Each end of a pool robot's handle turns on a pivot that can be moved along a level slot and set in four places. The slot is 12 mm high in a 3 mm wall. Depths count outward from that wall's inner face, heights from the slot's centre line. A latch plate lies 12.5 mm inside the wall. Its lugs, 12.6 mm apart, reach up to height -8.5 and drop 4.5 mm to release; a rail lies at -12.2. The handle's hub has an 11.7 mm bore from depth 11.8 to 29.6, then an 8.2 mm hole to 32.4, and is kept on by an 11 mm washer and a 3.5 mm screw. With the two pivots set apart, the handle skews by up to 13.8 degrees and its hubs slide 5 mm inward. A wet lift puts 128 N on each pivot. Pool water; 16,000 a year.

Skew is the hard part: a pivot fixed square to the wall would jam both hubs once the handle goes diagonal. So the inner end is an upright cylinder, 12 mm in diameter, which rolls between latch plate and wall with 0.5 mm of play. It is 23 mm long and reaches down to -11.5, so the lugs grip its lowest 3 mm and clear it by 1.5 mm when dropped.

A neck 16 mm long and 11.85 mm high runs in the slot and keeps the pivot upright. Outside it the journal is 11.4 mm. With 128 N in the middle of the length on which the hub bears, 12.6 mm from the journal's root, it sees 12 MPa. The thick part stops at depth 23.5, which leaves the hub 6 mm to slide. A 7 mm tip only carries the washer.

Acetal slides wet without grease. The piece is moulded along the journal, cored from behind to even out its walls.

The model, in FreeCAD:

```python
"""Handle pivot. An upright trunnion rolls between the latch and the wall, so that both journals can turn into one line when the pivots are set apart.
The thick journal carries the arm; the tip runs clear of it and only holds the washer.
z counts outward from the robot's centre plane, and the wall's inner face is at z = 186; x runs along the slot, and y is the height from its centre line."""

import math
import FreeCAD as App
import Part
from FreeCAD import Vector

DRAFT = 0.6
BOSS_Y = 191
SLOT_W = 12
TRUNNION_D = 12
TRUNNION_L = 23
SLIDER_NECK = 16
JOURNALS = (11.4, 7)
JOURNAL_STEP_Y = 209.5
JOURNAL_END_Y = 218.6
HUB_Y = 197.8
LATCH_Y = 173.5
TRUNNION_Y = LATCH_Y + 0.3 + TRUNNION_D / 2


def tan(degrees):
    return math.tan(math.radians(degrees))


def oval(w, h, z):
    r = min(w, h) / 2
    along = Vector(1, 0, 0) if w > h else Vector(0, 1, 0)
    across = Vector(0, 0, 1).cross(along)
    reach = max(w, h) / 2 - r
    c1, c2 = Vector(0, 0, z) + along * reach, Vector(0, 0, z) - along * reach
    a, b = c1 - across * r, c1 + across * r
    c, d = c2 + across * r, c2 - across * r
    return Part.Wire([
        Part.Arc(a, c1 + along * r, b).toShape(),
        Part.LineSegment(b, c).toShape(),
        Part.Arc(c, c2 - along * r, d).toShape(),
        Part.LineSegment(d, a).toShape(),
    ])


def prism(w, h, z0, z1, draft):
    """An oval extruded from z0 to z1, narrowing on the way by its draft."""
    inset = abs(z1 - z0) * tan(draft)
    return Part.makeLoft([oval(w, h, z0), oval(w - 2 * inset, h - 2 * inset, z1)], True, True)


def peg(d, z0, z1, draft):
    """A round pin or hole from z0 to z1, narrowing on the way by its draft."""
    length = abs(z1 - z0)
    return Part.makeCone(d / 2, d / 2 - length * tan(draft), length, Vector(0, 0, z0), Vector(0, 0, z1 - z0))


back, (journal, tip) = TRUNNION_Y - TRUNNION_D / 2, (d / 2 for d in JOURNALS)

trunnion = Part.makeCylinder(TRUNNION_D / 2, TRUNNION_L, Vector(0, -TRUNNION_L / 2, TRUNNION_Y), Vector(0, 1, 0))
neck = prism(SLIDER_NECK, SLOT_W - 0.15, TRUNNION_Y, BOSS_Y + 0.2, DRAFT)

journals = Part.makeCone(journal, journal - 0.2, JOURNAL_STEP_Y - BOSS_Y, Vector(0, 0, BOSS_Y)).fuse(
    Part.makeCone(tip + 0.1, tip, JOURNAL_END_Y - JOURNAL_STEP_Y, Vector(0, 0, JOURNAL_STEP_Y)))
for radius, fillet in ((journal - 0.2, 0.6), (tip + 0.1, 0.8)):
    edges = [e for e in journals.Edges if isinstance(e.Curve, Part.Circle) and abs(e.Curve.Radius - radius) < 1e-3]
    journals = journals.makeFillet(fillet, edges)

pivot = trunnion.fuse(neck).fuse(journals).removeSplitter()
for hole in (
    prism(6.4, TRUNNION_L - 6, back, TRUNNION_Y + 2.8, 1),
    peg(6, back, HUB_Y - 1, 1),
    peg(2.95, JOURNAL_END_Y, HUB_Y + 1.6, DRAFT),
):
    pivot = pivot.cut(hole)

result = pivot.removeSplitter()
Part.show(result)
```
